A thin metal band is wrapped round a hand-wound coil to centre it in a bore. Your part goes between the two: it holds the band in place and keeps metal off the enamelled turns.

The coil is 11.7 mm across. The band is 12 mm tall, nominally 0.1 mm thick, and covers 345° of the circle. Its foil is picked for each coil, from 0.05 to 0.15 mm thick, to make up for differences in winding. Coil, your part and band together must slide into a 12.2 mm bore with at least 0.05 mm of play on the diameter. Heights count from the band's upper edge, which runs against a ledge in the bore and sets the coil's height to a fine limit; nothing soft may get between them.

The coil weighs 19 g, runs at 12 V and can reach 73 °C. A permanent bond at the bore's mouth takes the load later. Yearly need: 20, four per robot.

Insulating and holding can be one layer: double-sided polyester tape, cut to a strip on its liners and wrapped on by hand.

The bore limits its thickness. Of 12.15 mm, the coil takes 11.7 mm and the band 0.2 mm, which leaves 0.125 mm a side. Tape of 0.1 mm fits.

The strip is 12 mm tall but starts 0.5 mm below the band's upper edge, so only metal meets the ledge. At the bottom it therefore reaches 0.5 mm past the band and keeps that edge off the turns as well. It covers 355°, or 5° more than the band at each side of the seam. That is another 0.5 mm of insulation at the band's cut ends, and the tape never overlaps itself, which would make a bump.

CAD program (build123d, mm):

```python
"""Shim tape. Double-sided polyester insulating tape round a coil, under its shim; z = 0 is the shim's lower edge."""

from build123d import *

CORE_D, CORE_L, CORE_PROUD = 6, 30, 0.6
FLANGE_T = 1.3
HUB_H = 0.5
WINDING_Z = CORE_PROUD + HUB_H + FLANGE_T
WINDING_L = CORE_L - 2 * WINDING_Z
LAYER_TURNS = 84
LAYERS = 10
CORE_WRAP_T = 0.06
NESTING = 0.92  # a layer adds this share of the turns' pitch, as it partly sinks into the one below
TURN_PITCH = WINDING_L / LAYER_TURNS
WINDING_BUILD = TURN_PITCH * (1 + (LAYERS - 1) * NESTING)
COIL_D = round(CORE_D + 2 * (CORE_WRAP_T + WINDING_BUILD), 1)
SHIM_H = 12
SHIM_TAPE_T, SHIM_TAPE_SETBACK, TAPE_WRAP = 0.1, 0.5, 355

with BuildPart() as tape:
    with BuildSketch(Plane.XZ.rotated((0, 0, -TAPE_WRAP / 2))), Locations((COIL_D / 2, -SHIM_TAPE_SETBACK)):
        Rectangle(SHIM_TAPE_T, SHIM_H, align=Align.MIN)
    revolve(axis=Axis.Z, revolution_arc=TAPE_WRAP)

result = tape.part
```
